This link joins a robot's roll hub to its wrist. Datum: the wrist's bend axis; x points to the tool, y along that axis.

- Hub, at x = −422: pilot 100 mm, eight M6 threads on a 130 circle, 11° and 33° either side of top and bottom; 6 mm dowel at y = 61. A 9 mm cable bundle comes through.
- Wrist body: 76 wide, swings 130° each way; its tail sweeps 62 mm, and its nose ends in a 56 mm round tool flange, 89 to 103 mm ahead of the axis.
- Gear unit, seated at y = −53: 63 mm body, eight M3 on 71.
- Bearing stub, seated at y = 53: 54 mm spigot, four M4 on 66.
- Belt motor, 40 mm square, 144 behind the axis at y = −53, on a plate with four M4 at 40 × 64.
- Two side covers, closing at y = ±62, with ten M3 screws each.
- Cable clips, with an M5 screw each, at (−270, −8, 15) and (−100, 53, 13); M5 earth screw at (−78, 53, −20).
- A 6 mm gauge, which enters a notch on top of the cheek at y = 40 to set the wrist's zero.

Worst load: 565 N, 260 mm ahead of the axis, and 98 N m of roll. Spatter and dust; 300 a year.

The shape wants to be a tube at the rear, for bending and roll, and a fork at the front. Cast in one piece it has no joint between the two. A356 keeps it light, and at 300 a year a sand pattern is affordable.

The fork's gap is 80 mm, 2 mm clear of the wrist on each side, and its root lies 86 mm behind the axis, clear of the tail's 62 mm sweep. At 130° the tool flange passes the root's edge with 5.6 mm to spare. The cheeks are 13 mm thick, from y = 40 to 53, so gear unit and stub have deep bores on flat seats.

Behind the fork the link is hollow, with side walls of 8 mm and about 6 at top and bottom. Windows in both sides admit the motor and give hands a way to the plugs. Rims at ±62 take the covers.

The neck widens to a 12 mm flange with a 4 mm deep pilot recess. The pilot, which has only 0.03 mm of play, alone centres the link. A round dowel hole would place it along y as well, and a small error between the two would keep it off the hub. So the dowel enters a slot, 6.04 mm wide with 2 mm of travel along y, whose flanks only set the link's angle about the roll axis.

Seats, bores, rims and the fork's gap are milled; the rest stays as cast, with draft. Straight walls in the hollow and the passage through the neck would hold the core in its box, which parts at y = 0. So their top, bottom and end walls lean 1° each way from there, and the core narrows by 0.8 mm a wall toward y = ±45.

CAD program (FreeCAD, mm):

```python
"""Forearm."""

import math
import FreeCAD as App
import Part
from FreeCAD import Vector

X, Y, Z = Vector(1, 0, 0), Vector(0, 1, 0), Vector(0, 0, 1)
DRAFT = 1.5
CORE_DRAFT = 1  # each way from y = 0, where the core box parts
STOCK = 3  # on the machined faces of castings
LEAD_IN = 0.5
SLOT_PLAY, SLOT_TRAVEL = 0.04, 2  # across and along the slot of a dowel beside a pilot
GASKET_FITTED = 0.85
GAUGE, NOTCH_LENGTH = 6, 8  # at a joint's zero a gauge of this width enters a notch or hole on both sides of the joint
PITCH = {3: 0.5, 4: 0.7, 5: 0.8}
M6_CLEAR = 6.6
BEND_BODY, BEND_THICK, BEND_CASE_SCREWS = 63, 6, (8, 3, 71)
SMALL_BEARING_OUTSIDE = 52
BEND_BELT_CENTRES = 144
BARREL_R = 73
HUB_FRONT, FOREARM_FLANGE, FOREARM_PILOT = -422, 12, 100
NECK = [(-412, 68, 25, 47, 24), (-378, 68, 26, 45, 24), (-320, 49, 27, 45, 26)]  # x, half width and its half height, half height and its half width
NECK_BLEND, NECK_BLEND_ROUND = [(-412, 46, 0), (-400, 29, 16), (-379, 26, 0)], [(0, 5), (BARREL_R, 5), (BARREL_R, 28, 30), (66, 48), (0, 48)]  # from the side, and about the roll axis
FOREARM_REAR, FOREARM_R, FOREARM_HALF = -325, 49, 62
FOREARM_ROOM_CORNER = 15  # the hollow follows the skin's round rear corners
FORK_HALF, FORK_ROOT, CHEEK_FLOOR, CHEEK_RIM = 40, -86, 53, 8.5
COVER_SCREW_X = (-240, -173, -106, -39)
WRIST_R = 45


def frame(at, way, x=None):
    """A place whose z points along way, which is parallel to an axis."""
    x = x or (Y if abs(way.x) > 0.99 else X)
    return App.Placement(Vector(*at), App.Rotation(x, way.cross(x), way, "ZXY"))


def side(y):
    """The plane at y on which outlines are (x, z); it looks toward -y."""
    return frame((0, y, 0), -Y)


def shifted(place, u, v, z=0):
    return place * App.Placement(Vector(u, v, z), App.Rotation())


def polar(r, angle):
    return r * math.cos(math.radians(angle)), r * math.sin(math.radians(angle))


def circle_of(count, d, start=0.0):
    return [polar(d / 2, start + k * 360 / count) for k in range(count)]


def joined(arcs):
    """The wire of arcs (start, middle, end) that straight lines join; a sharp corner has no middle."""
    edges = []
    for (start, middle, end), after in zip(arcs, arcs[1:] + arcs[:1]):
        if middle is not None:
            edges.append(Part.Arc(start, middle, end).toShape())
        if (after[0] - end).Length > 1e-6:
            edges.append(Part.makeLine(end, after[0]))
    return Part.Wire(edges)


def outline(corners):
    """The arcs of a polygon of corners (u, v) or (u, v, radius)."""
    arcs = []
    for before, corner, after in zip(corners[-1:] + corners[:-1], corners, corners[1:] + corners[:1]):
        at, r = Vector(*corner[:2]), corner[2] if len(corner) > 2 else 0
        if not r:
            arcs.append((at, None, at))
            continue
        a, b = (Vector(*before[:2]) - at).normalize(), (Vector(*after[:2]) - at).normalize()
        half = a.getAngle(b) / 2
        arcs.append((at + a * (r / math.tan(half)), at + (a + b).normalize() * (r / math.sin(half) - r), at + b * (r / math.tan(half))))
    return arcs


def rectangle(u0, u1, v0, v1, r=0):
    return outline([(u0, v0, r), (u1, v0, r), (u1, v1, r), (u0, v1, r)])


def belted(circles):
    """The outline that runs anticlockwise round circles (u, v, radius), as a belt does."""
    wheels, normals = [(Vector(u, v, 0), r) for u, v, r in circles], []
    for (a, ra), (b, rb) in zip(wheels, wheels[1:] + wheels[:1]):
        normals.append(math.degrees(math.atan2(b.y - a.y, b.x - a.x) - math.acos((ra - rb) / (b - a).Length)))
    arcs = []
    for (at, r), start, end in zip(wheels, normals[-1:] + normals, normals):
        turn = (end - start) % 360
        arcs.append(tuple(at + Vector(*polar(r, start + turn * share)) for share in (0, 0.5, 1)))
    return arcs


def turned_over(arcs):
    """The outline as seen from behind, after a half turn about its u axis."""
    return [tuple(None if p is None else Vector(p.x, -p.y, 0) for p in arc[::-1]) for arc in arcs[::-1]]


def drafted(arcs, height, taper):
    """An anticlockwise outline extruded up along z, narrower at its far end."""
    inset, rise = height * math.tan(math.radians(taper)), Vector(0, 0, height)
    far, faces = [], []
    for before, (start, middle, end), after in zip(arcs[-1:] + arcs[:-1], arcs, arcs[1:] + arcs[:1]):
        # inward normals of the straight sides before and after
        a, b = Z.cross(start - before[2]).normalize(), Z.cross(after[0] - end).normalize()
        if middle is None:
            corner = start + (a + b) * (inset / (1 + a.dot(b))) + rise
            far.append((corner, None, corner))
        else:
            centre = Part.Arc(start, middle, end).toShape().Curve.Center
            spoke, half = start - centre, middle - centre
            scale = 1 + inset * a.dot(spoke) / spoke.dot(spoke)
            far.append(tuple(centre + (p - centre) * scale + rise for p in (start, middle, end)))
            faces.append(Part.makeLine(start, far[-1][0]).revolve(centre, spoke.cross(half), math.degrees(2 * spoke.getAngle(half))))
    for a, b, far_a, far_b in zip(arcs, arcs[1:] + arcs[:1], far, far[1:] + far[:1]):
        faces.append(Part.Face(Part.makePolygon([a[2], b[0], far_b[0], far_a[2], a[2]])))
    shell = Part.makeShell(faces + [Part.Face(joined(arcs)), Part.Face(joined(far))])
    shell.sewShape()
    return Part.makeSolid(shell)


def pad(place, arcs, height, taper=0, edge=0):
    """An outline extruded from a place, with draft and a rounded far edge."""
    if height < 0:
        place = place * App.Placement(Vector(0, 0, 0), App.Rotation(X, 180))
        arcs, height = turned_over(arcs), -height
    if taper:
        block = drafted(arcs, height, taper)
    else:
        block = Part.Face(joined(arcs)).extrude(Vector(0, 0, height))
    if edge:
        block = block.makeFillet(edge, [e for e in block.Edges if abs(e.CenterOfMass.z - height) < 1e-4])
    return block.transformed(place.toMatrix())


def spun(profile, place):
    """A profile of (radius, z) or (radius, z, corner radius), revolved about the z of a place."""
    face = Part.Face(joined(outline(profile)).transformed(side(0).toMatrix()))
    return face.revolve(Vector(0, 0, 0), Z, 360).transformed(place.toMatrix())


def rod(d, z0, z1, place):
    return Part.makeCylinder(d / 2, z1 - z0, Vector(0, 0, z0)).transformed(place.toMatrix())


def bore(place, d, depth):
    """A bore with a lead-in, sunk from a place against its z."""
    r = d / 2
    return spun([(0, 1), (r + LEAD_IN, 1), (r + LEAD_IN, 0), (r, -LEAD_IN), (r, -depth), (0, -depth)], place)


def tapped(place, points, m, length, grip, through=0):
    """Holes for a set of screws. The place lies where the threads begin, its z toward the heads. grip: what they clamp;
    through: the wall that the threads pass, if they aren't blind."""
    r, core = m / 2, (m - PITCH[m]) / 2
    tap = through or math.ceil(length - grip + 1.5 * PITCH[m])
    drill = tap + 2 * PITCH[m]
    if through:
        end = [(r, -tap - 1), (0, -tap - 1)]
    else:
        end = [(r, -tap), (core, -tap), (core, -drill), (0, -drill - core * math.tan(math.radians(20)))]
    return [spun([(0, 0.2), (r, 0.2)] + end, shifted(place, u, v)) for u, v in points]


def slot(u, v, d, travel):
    return belted([(u - travel / 2, v, d / 2), (u + travel / 2, v, d / 2)])


def zero_notch(place):
    """Sunk from a place against its z, and open along its x."""
    return pad(shifted(place, 0, 0, -NOTCH_LENGTH), slot(GAUGE, 0, GAUGE, 2 * GAUGE), NOTCH_LENGTH + STOCK)


BEND_FACE = frame((0, -CHEEK_FLOOR, 0), -Y)
BEND_MOTOR = frame((-BEND_BELT_CENTRES, -CHEEK_FLOOR, 0), -Y, -X)
TRUNNION = frame((0, CHEEK_FLOOR, 0), Y)
PLATE_SHEET = 4


def grid(us, vs):
    return [(u, v) for u in us for v in vs]


FOREARM_FACE = frame((HUB_FRONT, 0, 0), X)
FOREARM_BOLTS = [polar(65, up + a) for up in (90, 270) for a in (-33, -11, 11, 33)]
COVER_RIM = FOREARM_R - 4.5
COVER_BOLTS = grid(COVER_SCREW_X, (-COVER_RIM, COVER_RIM)) + [(FOREARM_REAR + 4.5, 0), (COVER_RIM, 0)]
COVER_FACES = [frame((0, way * FOREARM_HALF, 0), Y * way) for way in (-1, 1)]
FOREARM_CLIP = frame((-270, -8, 15), Y, -Z)
CHEEK_CLIP = frame((-100, CHEEK_FLOOR, 13), Y, -Z)
FOREARM_EARTH = frame((-78, CHEEK_FLOOR, -20), Y)
DOWEL_D, DOWEL_DEPTH = 6, 7.5
BEND_ZERO = frame((0, FORK_HALF + GAUGE, WRIST_R - GAUGE + NOTCH_LENGTH), Z, -Y)
FOREARM_SEAT = frame((HUB_FRONT, 0, 0), -X)


def forearm_outline(inset=0):
    r, rear = FOREARM_R - inset, FOREARM_REAR + inset
    return belted([(0, 0, r), (rear + 22 - inset, FOREARM_R - 22, 22 - inset), (rear + 22 - inset, 22 - FOREARM_R, 22 - inset)])


def lofted(sections):
    """A ruled loft through sections (x, half outline), each half repeated by a half turn about the x axis."""
    wires = []
    for x, half in sections:
        wire = joined(outline(half + [(-y, -z, *r) for y, z, *r in half]))
        wires.append(wire.transformed(frame((x, 0, 0), X).toMatrix()))
    return Part.makeLoft(wires, True, True)


def forearm_skin():
    parts = [pad(side(0), forearm_outline(-1.2), way * (FOREARM_HALF + 2), 1) for way in (1, -1)]
    parts.append(lofted([(x, [(0, -high - 1), (crown, -high, 8), (wide, -flank, 5), (wide, flank, 5), (crown, high, 8)])
                         for x, wide, flank, high, crown in NECK]))
    flange = outline([(HUB_FRONT - STOCK - 1, 0), (HUB_FRONT - 2, -80), (HUB_FRONT + FOREARM_FLANGE + 1, -80), (HUB_FRONT + FOREARM_FLANGE + 3, 0), (HUB_FRONT + FOREARM_FLANGE + 1, 80), (HUB_FRONT - 2, 80)])
    parts.append(pad(frame((0, 0, -80), Z), flange, 160).common(rod(2 * BARREL_R, -20, 30, FOREARM_FACE)))
    blend = outline([(x, -z, r) for x, z, r in NECK_BLEND] + NECK_BLEND[::-1])
    for way in (1, -1):  # between the screws, the flange blends into the neck
        parts.append(pad(side(0), blend, way * 80, DRAFT).common(spun(NECK_BLEND_ROUND, FOREARM_FACE)))
    skin = parts[0]
    for part in parts[1:]:
        skin = skin.fuse(part).removeSplitter()
    recesses = [pad(side(way * (FOREARM_HALF + 3)), forearm_outline(CHEEK_RIM + 2), way * (FOREARM_HALF + 1 - CHEEK_FLOOR), 3, 2) for way in (1, -1)]
    return skin.cut(recesses).removeSplitter()


def forearm_room():
    """The hollow with its windows and the way through the neck."""
    inner, high, rear = CHEEK_FLOOR - 8, FOREARM_R - 5, FOREARM_REAR + 9
    parts = [pad(side(0), rectangle(rear, FORK_ROOT - 6, -high, high, FOREARM_ROOM_CORNER), way * inner, CORE_DRAFT, 6) for way in (1, -1)]
    parts.append(pad(side(30), rectangle(FOREARM_REAR + 18, -112, -36, 36, 12), -60, DRAFT))
    parts.append(pad(side(-30), rectangle(-BEND_BELT_CENTRES - 34, -BEND_BELT_CENTRES + 28, -25, 25, 6), 60, DRAFT))
    sections = []
    for x, wide, high in ((HUB_FRONT - 40, 36, 30), (HUB_FRONT + 4, 36, 30), (-400, 56, 33), (-378, 56, 33), (FOREARM_REAR + 10, 40, 33)):
        flank = high - wide * math.tan(math.radians(CORE_DRAFT))
        sections.append((x, [(0, -high), (wide, -flank, 24), (wide, flank, 24)]))
    parts.append(lofted(sections))
    room = parts[0]
    for part in parts[1:]:
        room = room.fuse(part).removeSplitter()
    post = FOREARM_CLIP.Base
    height = inner + post.y + 3
    return room.cut(Part.makeCone(10, 10 - height * math.tan(math.radians(3)), height, Vector(post.x, -inner - 1, post.z), Y))


def fork_gap(reach=70):
    return pad(frame((0, 0, -reach), Z), rectangle(FORK_ROOT, reach, -FORK_HALF, FORK_HALF, 8), 2 * reach)


def flange_lands():
    """Where the forearm's flange is faced under its screws."""
    return [pad(frame((HUB_FRONT + FOREARM_FLANGE, 0, 0), X), rectangle(-70, 70, *sorted((way * 48.5, way * 80))), 5) for way in (1, -1)]


forearm = forearm_skin()
forearm = forearm.cut(forearm_room()).cut(fork_gap()).removeSplitter()
for way in (1, -1):
    forearm = forearm.cut(pad(side(way * FOREARM_HALF), forearm_outline(-4), -way * 9))
    forearm = forearm.cut(pad(side(way * CHEEK_FLOOR), forearm_outline(CHEEK_RIM), -way * 20))
forearm = forearm.cut([rod(160, 0, 9, FOREARM_SEAT), rod(24, 0, 9, FOREARM_CLIP)] + flange_lands()).removeSplitter()
forearm = forearm.cut([
    bore(BEND_FACE, BEND_BODY, CHEEK_FLOOR - FORK_HALF + 1),
    bore(TRUNNION, SMALL_BEARING_OUTSIDE + 2, CHEEK_FLOOR - FORK_HALF + 1),
    bore(FOREARM_SEAT, FOREARM_PILOT, 4),
])
holes = [rod(M6_CLEAR, -1, FOREARM_FLANGE + 0.5, shifted(FOREARM_FACE, u, v)) for u, v in FOREARM_BOLTS]
# the slot points at the pilot's axis: the pilot alone centres the piece, and its flanks clock it
holes.append(pad(shifted(FOREARM_FACE, 61, 0, -0.2), slot(0, 0, DOWEL_D + SLOT_PLAY, SLOT_TRAVEL), DOWEL_DEPTH + 0.2))
holes.append(zero_notch(BEND_ZERO))
forearm = forearm.cut(holes)

count, m, circle = BEND_CASE_SCREWS
threads = tapped(BEND_FACE, circle_of(count, circle, 180 / count), m, 12, BEND_THICK)
threads += tapped(BEND_MOTOR, grid((-20, 20), (-32, 32)), 4, 10, PLATE_SHEET, through=8)
threads += tapped(TRUNNION, circle_of(4, 66, 45), 4, 10, 4)
threads += tapped(CHEEK_CLIP, [(0, 0)], 5, 10, 2, through=8)
threads += tapped(FOREARM_CLIP, [(0, 0)], 5, 10, 2)
threads += tapped(FOREARM_EARTH, [(0, 0)], 5, 8, 1.6)  # over a ring terminal 1 thick
for face in COVER_FACES:
    threads += tapped(face, COVER_BOLTS, 3, 10, 4 + GASKET_FITTED)
forearm = forearm.cut(threads).removeSplitter()

result = forearm
Part.show(result)
```
